In the dry box of a pool robot a battery pack of 730 g lies on the floor, and a stiff plastic bridge is screwed down over it with a gap of 4 mm. Two pads in that gap, centred 46 mm to each side of the pack's middle, must keep it from rattling or lifting when the robot is tipped up, climbs a wall or is set down hard, and must take up the tolerances of pack and mouldings without pressing hard on the cells. The pack's top measures 68 × 132 mm, it can warm to 45 °C and more, and 40,000 pads are needed a year.

The gap varies by some tenths of a millimetre with the pack and two mouldings, so the filler has to be soft and thicker than the gap. Foam of 6 mm, squeezed to 4 mm, gives up a third of its height and still presses if the gap opens by half a millimetre.

Each pad is 50 × 20 mm, about 990 mm². With a grade that presses at 0.05 N/mm² when squeezed by a third, each gives about 50 N, or 100 N for the pair. The pack weighs 7 N, so it stays down up to about 14 times its weight. Spread over that area, the pressure is harmless to the cells. The grade still has to be checked for creep in the heat.

A flat shape needs no mould: the pads are cut from strip with a steel-rule die. The corners have a 4 mm radius, which suits the bent rule and leaves no sharp tips to peel up.

The model, in build123d:

```python
"""Battery pad."""

import math
from build123d import *

DRAFT = 0.6
PAD = (50, 20, 6)
PAD_CORNER = 4


def plinth(x0, x1, half, corner, z0, z1, taper=DRAFT, y=0):
    """A rounded oblong of the given size at z0 that narrows toward z1 (or widens, with a negative taper)."""
    less = abs(z1 - z0) * math.tan(math.radians(taper))
    ends = [Wire.make_rect(x1 - x0 - 2 * d, 2 * (half - d), Plane(((x0 + x1) / 2, y, z))) for z, d in ((z0, 0), (z1, less))]
    return Solid.make_loft([end.fillet_2d(corner - d, end.vertices()) for end, d in zip(ends, (0, less))], ruled=True)


with BuildPart() as pad:
    add(plinth(-PAD[0] / 2, PAD[0] / 2, PAD[1] / 2, PAD_CORNER, 0, PAD[2], 0))

result = pad.part
```
